Design the lower leg of a hexapod robot, from the knee servo to the foot. Origin on the knee axis, x toward the foot, y toward the leg's outer side, in mm.
- It lies on the servo's flanges and is clamped with them by four 2.9 mm screws at x = -14.35 and 34.65, y = ±5.
- The servo's body, x from -10 to 30.3 and y ±10, stands up through it. A rib 1.4 wide and 1.4 high runs along y = 0 on the flanges, to 4.5 beyond each end of the body.
- The foot's tip is about 117 from the knee, near y = 9.5, and takes a push-on rubber cap.
- The knee folds inward, so beside the servo nothing may go beyond y = -12.
- Loads: 15 N at the foot; 1.27 N·m when the servo stalls.
- The same part should fit left and right legs. 900 a year.

The leg is loaded mainly in its own plane, where even thin sheet is stiff, so I laser-cut it from 2 mm aluminium and tumble and anodise it. With no countersinks it can be turned over for the other side.

A closed ring round the servo would need a second strip below y = -10, where the knee folds. So the plate is open on that side and reaches round the outer side only. The opening is 41 mm long, with 0.3 mm of play at the servo's flank. The strip that remains is at least 9 mm high; if it alone carried a stall, it would see 1,270 N·mm / 27.6 mm³ = 46 MPa, far below the alloy's yield.

A 2 mm slot clears the flange ribs, so that the plate lies flat. The screws pass through 3.2 mm holes.

From the servo the blade tapers in two arcs to a tip of 2.2 mm radius, slim enough for a small rubber cap.

The part in CadQuery (millimetres):

```python
"""Shin plate."""

import math

import cadquery as cq

SHEET = 2  # the plate's thickness
M3_HOLE = 3.2
SERVO_L = 40.3
SERVO_W = 20
SERVO_MID = SERVO_L / 2 - 10  # the shaft lies 10 from one end
FLANGE_PITCH = (49, 10)
FLANGE_HOLES = [(SERVO_MID + i * FLANGE_PITCH[0] / 2, j * FLANGE_PITCH[1] / 2) for i in (-1, 1) for j in (-1, 1)]
RIB_W = 1.4
RIB_L = 4.5
HOLDER_GAP = 41
SHIN_HEAD, SHIN_HEAD_R = (-9, 4.5), 15
SHIN_BACK, SHIN_BELLY, SHIN_HEEL = (32, 20.7), (70, 1.9), (33, -10)
SHIN_TIP, SHIN_TIP_R = (114.5, 9.5), 2.2
SHIN_PLAY = 0.3  # round the servo and its ribs


def polar(length, angle):
    a = math.radians(angle)
    return cq.Vector(length * math.cos(a), length * math.sin(a))


def shin_outline():
    """The tapered shin, knee at the origin; it reaches round the servo from the outer side."""
    head, tip = cq.Vector(SHIN_HEAD), cq.Vector(SHIN_TIP)
    crown, chin = head + polar(SHIN_HEAD_R, 95), head + polar(SHIN_HEAD_R, 270)
    toe = [tip + polar(SHIN_TIP_R, angle) for angle in (80, 0, -88)]
    servo = (
        cq.Workplane("XY")
        .center(SERVO_MID, SERVO_W / 2 + SHIN_PLAY - SERVO_W)
        .rect(HOLDER_GAP, 2 * SERVO_W)
        .extrude(SHEET, both=True)
    )
    ribs = (
        cq.Workplane("XY")
        .center(SERVO_MID, 0)
        .slot2D(SERVO_L + 2 * RIB_L + RIB_W + 2 * SHIN_PLAY, RIB_W + 2 * SHIN_PLAY)
        .extrude(SHEET, both=True)
    )
    return (
        cq.Workplane("XY")
        .moveTo(chin.x, chin.y)
        .threePointArc(head + polar(SHIN_HEAD_R, 180), crown)
        .threePointArc(SHIN_BACK, toe[0])
        .threePointArc(toe[1], toe[2])
        .threePointArc(SHIN_BELLY, SHIN_HEEL)
        .lineTo(0, SHIN_HEEL[1])
        .close()
        .extrude(SHEET / 2, both=True)
        .cut(servo)
        .edges("|Z")
        .filter(lambda e: abs(abs(e.Center().x - SERVO_MID) - HOLDER_GAP / 2) < 0.01)
        .fillet(1)
        .cut(ribs)
    )


holes = cq.Workplane("XY").pushPoints(FLANGE_HOLES).circle(M3_HOLE / 2).extrude(SHEET, both=True)

result = shin_outline().cut(holes)
```
